The top cover of an outdoor robot's body closes the large opening in its hood and sheds rain.

Datum: floor level, midway between the wheels; y points to the tail.
- Opening: up to 336 mm wide, from y = -340 to 312. The ledge round it lies about 433 high at the nose, 446 at mid-side and 467 at the tail. A tape 12 mm wide and 0.8 thick joins the two.
- The hood is 434 mm wide and 836 long; nothing may overhang it.
- A mast, 122 mm wide with 6 mm bevelled corners, passes from y = -93 to 61. Its seal, whose top is 461 high, is squeezed by a ring bonded under the cover, and needs a gap of 6.6 mm all round.
- A scanner's collar has a 119 mm spigot at y = -200.
- Stop button: 22 mm barrel at y = 258, square to the surface.
- Antenna leads at x = ±142, y = 265.
- Sun and rain, -20 to 60 °C. 150 a year.

A thin, shallow cover of this size, 150 times a year, suits vacuum forming: one cheap mould, and no undercut in the way. I use ABS with a 3 mm wall, painted against the sun.

A flat sheet would hold water and drum. The middle is therefore arched 5 to 9 mm above two long folds, and outside the folds the sides fall away to the edge. The top also drops toward the nose, following the ledge. Arch and folds stiffen the sheet without ribs.

The outline is 394 x 730 mm. It laps the opening by more than 20 mm everywhere, which covers the tape and keeps its edge out of the rain.

The router trims the edge and cuts the openings: the mast's outline with 6.6 mm all round, 119.6 mm for the collar's spigot, 22.5 for the button and two of 10 for the antennas. The button's hole is drilled square to the surface, so that its nut sits flat.

The model, in CadQuery:

```python
"""Lid."""

import math
import cadquery as cq


def tan(degrees):
    return math.tan(math.radians(degrees))


def sin(degrees):
    return math.sin(math.radians(degrees))


def both_sides(half):
    """A plan from its right half."""
    return [*half, *[(-p[0], *p[1:]) for p in reversed(half)]]


WALL = 3
FACET_R = 16
CREASE_Z = 380
LARGE_GAP = 6.6
SHELL_HALF = 217
PANEL_HOLE = 22.5
LID_ROWS = [(-400, 424, 102, 416, 394), (-300, 445, 112, 436, 409), (-200, 456, 119, 448, 421), (-100, 464, 120, 457, 433), (0, 469, 116, 464, 442),
            (100, 471, 110, 466, 444), (200, 472, 105, 466, 444), (300, 471, 100, 464, 446), (400, 467, 98, 464, 454)]
LID_HALF = 200
LID_EDGE = [(60, -374), (152, -346), (195, -294), (187, -86), (182, 62), (197, 92), (197, 282), (126, 356)]
STOP_Y = 258
LIDAR_Y = -200
ROOF_SEAL_TOP = 461
COLLAR_SPIGOT = 119
SHELF_Z = 437  # top of the shelf under the lid
MAST_W = 122
MAST_CHAMFER = 6
MAST_PARTING = 8
MOULD_DRAFT = 1
MAST_SIDE = [(-93, SHELF_Z, 0), (60, SHELF_Z, 0), (73, 655, 14), (112, 672, 10), (114, 713, 8), (-44, 691, 20), (-93, 460, 0)]  # y, z, radius
ANTENNA_AT = (142, 265)
FAR = 600


def profile(points, radius=0):
    """A closed outline at CREASE_Z through the corners (x, y) or (x, y, radius)."""
    turns = []
    for a, b, c in zip([points[-1], *points], points, [*points[1:], points[0]]):
        r, at = b[2] if len(b) > 2 else radius, cq.Vector(*b[:2])
        back, on = (cq.Vector(*a[:2]) - at).normalized(), (cq.Vector(*c[:2]) - at).normalized()
        half = math.degrees(back.getAngle(on)) / 2
        if r and half < 89.9:
            turns.append((at + back * (r / tan(half)), at + (back + on).normalized() * (r / sin(half) - r), at + on * (r / tan(half))))
        else:
            turns.append((at,))
    outline = cq.Workplane("XY", origin=(0, 0, CREASE_Z)).moveTo(turns[0][0].x, turns[0][0].y)
    for i, turn in enumerate(turns):
        if i:
            outline = outline.lineTo(turn[0].x, turn[0].y)
        if len(turn) == 3:
            outline = outline.threePointArc((turn[1].x, turn[1].y), (turn[2].x, turn[2].y))
    return outline.close()


def inset(points, by):
    """The corners of an anticlockwise plan whose edges have moved inward."""
    lines = []
    for a, b in zip([points[-1], *points], points):
        way = (cq.Vector(*b[:2]) - cq.Vector(*a[:2])).normalized()
        lines.append((-way.y, way.x, -way.y * b[0] + way.x * b[1] + by))
    return [((c * e - f * b) / (a * e - d * b), (a * f - d * c) / (a * e - d * b), *p[2:]) for (a, b, c), (d, e, f), p in zip(lines, [*lines[1:], lines[0]], points)]


def under_lid():
    """All that lies under the lid's top face."""
    sections = []
    for y, middle, x, crease, edge in LID_ROWS:
        out = SHELL_HALF + 15
        low = edge - (crease - edge) * (out - LID_HALF) / (LID_HALF - x)
        rim = [(-x, y, crease), (-out, y, low), (-out, y, CREASE_Z - 30), (out, y, CREASE_Z - 30), (out, y, low), (x, y, crease)]
        rim = [cq.Vector(*p) for p in rim]
        arc = cq.Edge.makeThreePointArc(rim[-1], cq.Vector(0, y, middle), rim[0])
        sections.append(cq.Wire.assembleEdges([arc, *[cq.Edge.makeLine(a, b) for a, b in zip(rim, rim[1:])]]))
    return cq.Workplane(obj=cq.Solid.makeLoft(sections))


def on_lid(body, x, y):
    """A plane that touches the lid's top face above (x, y)."""
    upright = cq.Edge.makeLine(cq.Vector(x, y, 0), cq.Vector(x, y, FAR))
    at = cq.Vector(x, y, max(v.Z for v in upright.intersect(body.val()).Vertices()))
    return cq.Plane(origin=at, xDir=(1, 0, 0), normal=body.faces(">Z").val().normalAt(at))


def mast_foot(more):
    """The mast's outline where it passes the lid, moved outward by more."""
    (front, _, _), (y0, z0, _), (y1, z1, _) = MAST_SIDE[:3]
    back, end = y0 + (y1 - y0) * (ROOF_SEAL_TOP - z0) / (z1 - z0), MAST_W / 2 - MAST_CHAMFER
    flank = [(MAST_W / 2 - drafted(y), y) for y in (front + MAST_CHAMFER - drafted(front), MAST_PARTING, back - MAST_CHAMFER + drafted(back))]
    half = [(end, front, more), (*flank[0], more), (*flank[1], 0), (*flank[2], more), (end, back, more)]
    return profile(inset(both_sides(half), -more))


def drafted(y):
    """How far a wall of the mast's cover has drawn in from its parting line."""
    return abs(y - MAST_PARTING) * tan(MOULD_DRAFT)


body = under_lid()
lidar_hole = cq.Workplane("XY").center(0, LIDAR_Y).circle((COLLAR_SPIGOT + 0.6) / 2).extrude(FAR)
stop_hole = cq.Workplane(on_lid(body, 0, STOP_Y)).workplane(offset=1).circle(PANEL_HOLE / 2).extrude(-(WALL + 2))
antenna_holes = cq.Workplane("XY").pushPoints([(s * ANTENNA_AT[0], ANTENNA_AT[1]) for s in (1, -1)]).circle(10 / 2).extrude(FAR)

lid = (
    profile(both_sides(LID_EDGE), FACET_R)
    .extrude(FAR - CREASE_Z)
    .intersect(body)
    .cut(body.translate((0, 0, -WALL)))
    .cut(mast_foot(LARGE_GAP).extrude(FAR - CREASE_Z))
    .cut(lidar_hole)
    .cut(stop_hole)
    .cut(antenna_holes)
)

result = lid
```
